- Two of these carry a pair of equipment boxes, about 8 kg together, in front of a sprayer's crossbar.
- One end is welded to the crossbar's flat front face.
- The other end meets an upright of 25 mm square tube with a 2 mm wall. The upright's axis stands 167.5 mm in front of that face, and its foot is cut at 45 degrees.
- The upright rises from the arm and nothing continues below it. Its front wall has two 14.5 mm holes round 14 mm bolt spacers, which are not sealed.
- Reckon with bumps of three times the weight.
- Rain and herbicide splash; 50 a year.

The upright comes with a 45 degree foot, so the simplest joint is a mitre with the same section: 25 x 2 mm square tube. The walls then meet all round, the weld closes the corner, and no end cap is needed there.

Strength is no issue. Three times 8 kg, shared by two arms, is 118 N each. Over 167.5 mm that gives 20 N m, or about 16 MPa, so plain S235 will do.

One end is sawn square for the crossbar's face and the other at 45 degrees. The lower edge is the long one, at 180 mm, and the upper edge is 155 mm. Rain that gets in round the upright's bolt spacers runs down into the arm, and without a hole it couldn't get out. So the arm has a 5 mm drain hole in the middle of its lower wall, 165 mm from the square end and right under the upright. It is powder-coated with its weldment.

The model, in OpenSCAD:

```openscad
// Box arm. x runs forward from the crossbar's axis, which lies 17.5 behind its front face; z is up.

$fn = 96;
eps = 0.01;

// side, wall, corner radius
TUBE_25 = [25, 2, 3];
TUBE_35 = [35, 2, 4];
BAR = TUBE_35[0] / 2;
ARM_X = -185;
DRAIN_D = 5;
DRAIN_AT = 165;  // from the arm's square end

module centred(side, r) {
    offset(r = r) square(side - 2 * r, center = true);
}

// Tube along x; a bevel moves its cut along x by tan(bevel) times z.
module square_tube(section, start, end, end_bevel = 0) {
    side = section[0];
    wall = section[1];
    r = section[2];
    shift = side * tan(end_bevel);

    intersection() {
        translate([start - side, 0, 0])
            rotate([90, 0, 90])
                linear_extrude(end - start + 2 * side + eps)
                    difference() {
                        centred(side, r);
                        centred(side - 2 * wall, r - wall);
                    }
        rotate([90, 0, 0])
            linear_extrude(2 * side, center = true)
                polygon([
                    [start, -side],
                    [end - shift, -side],
                    [end + shift, side],
                    [start, side]
                ]);
    }
}

module box_arm() {
    difference() {
        square_tube(TUBE_25, BAR, -ARM_X, end_bevel = -45);
        // drain, through the lower wall only
        translate([BAR + DRAIN_AT, 0, -TUBE_25[0] / 2])
            cylinder(d = DRAIN_D, h = 4 * TUBE_25[1], center = true);
    }
}

box_arm();
```
